A reflective sensor on a moving stage looks for a flag that rises when a cassette is properly seated. Its mounting plate must stand upright beside the stage's 6 mm aluminium deck, with its back flush with the deck's side edge and 16 mm from the flag's end; the light, 4 mm wide, crosses 9 mm above the deck and 11 mm from that edge's rear end, and is set up or down by 1 mm, while the plate's two M3 screws lie 7 mm above the deck, 6.5 mm behind the light and 34 mm in front of it. The cradle comes down to 16 mm above the deck, a post stands 48 mm in front of the light, there is no load beyond the sensor's few grams, and 100 a year are wanted.

With next to no load, the space decides the shape: 16 mm under the cradle and 16 mm between plate and flag.

A milled aluminium block, 51 mm long, 14 mm deep and 15 mm high, fits with 1 mm above it and 2 mm to the flag. It gives the plate a broad upright face without a fold that could spring.

The light passes through a 7 mm window. It is 4 mm wide and moves 1 mm either way, so it needs 6 mm.

Two M3 screws go down into the deck between the window and the front plate screw. Their heads are sunk 4 mm; standing on top they would reach 18 mm and hit the cradle. The plate's own threads are blind holes in the outer face.

CAD program (build123d, mm):

```python
"""Sensor block. The deck's top lies at z = 10, its side edge at y = -102 and that edge's rear end at x = -119; +x points to the rear."""

from build123d import *

DOWN = (0, 0, -1)
LEFT = (0, 1, 0)
BACK = (1, 0, 0)
PITCH = {3: 0.5, 4: 0.7, 5: 0.8, 6: 1, 8: 1.25, 10: 1.5}  # metric coarse threads
CLEAR = {3: 3.4, 4: 4.5, 5: 5.5, 6: 6.6, 8: 9}  # clearance holes to ISO 273
CAP_HEAD = {3: 5.5, 4: 7, 5: 8.5, 6: 10}
PIVOT_X = -229
DECK_TOP = 10
PERCH_X, PERCH_Y, PERCH_H, PERCH_SINK, PERCH_FOOT_HOLES, PERCH_HOLES = (-170, -119), (-102, -88), 15, 4, [(-153, -93), (-141, -93)], [(-164, 17), (-123.5, 17)]
BEAM_Z = 19
BEAM_WINDOW = 7
CASSETTE_FOOT = 110
FOOT_X = (-17, 24)
ARM_X = (FOOT_X[0], 28)
ARM_WEB = 4
PAD_T = 2
PAD_X = ARM_X[0] + ARM_WEB + PAD_T
WAFER_X = PAD_X + CASSETTE_FOOT


def on_y(y, pairs):
    return [(x, y, z) for x, z in pairs]


def on_z(z, pairs):
    return [(x, y, z) for x, y in pairs]


def facing(point, way, x_dir=None):
    """A place at the point with its z along the way."""
    return Location(Plane(point, x_dir or (LEFT if abs(Vector(way).X) == 1 else BACK), way))


def block(xs, ys, zs, mode=Mode.ADD):
    with Locations((min(xs), min(ys), min(zs))):
        Box(abs(xs[1] - xs[0]), abs(ys[1] - ys[0]), abs(zs[1] - zs[0]), align=Align.MIN, mode=mode)


def rounds(points, way, d, length, mode=Mode.ADD):
    with Locations(*[facing(p, way) for p in points]):
        Cylinder(d / 2, length, align=(Align.CENTER, Align.CENTER, Align.MIN), mode=mode)


def holes(points, way, d, depth):
    rounds(points, way, d, depth, Mode.SUBTRACT)


def blind_threads(points, way, m, engaged):
    """Tapped 1.5 pitches past the screw's tip, and drilled 1.5 further."""
    holes(points, way, m, engaged + 1.5 * PITCH[m])
    holes(points, way, m - PITCH[m], engaged + 3 * PITCH[m])


def counterbores(points, way, m, depth, sunk):
    holes(points, way, CLEAR[m], depth)
    holes(points, way, CAP_HEAD[m] + 1, sunk)


deep = PERCH_Y[1] - PERCH_Y[0]
with BuildPart() as perch:
    block(PERCH_X, PERCH_Y, (DECK_TOP, DECK_TOP + PERCH_H))
    counterbores(on_z(DECK_TOP + PERCH_H, PERCH_FOOT_HOLES), DOWN, 3, PERCH_H, PERCH_SINK)
    blind_threads(on_y(PERCH_Y[0], PERCH_HOLES), LEFT, 3, 6)
    holes([(PIVOT_X + WAFER_X, PERCH_Y[0], BEAM_Z)], LEFT, BEAM_WINDOW, deep)

result = perch.part
```
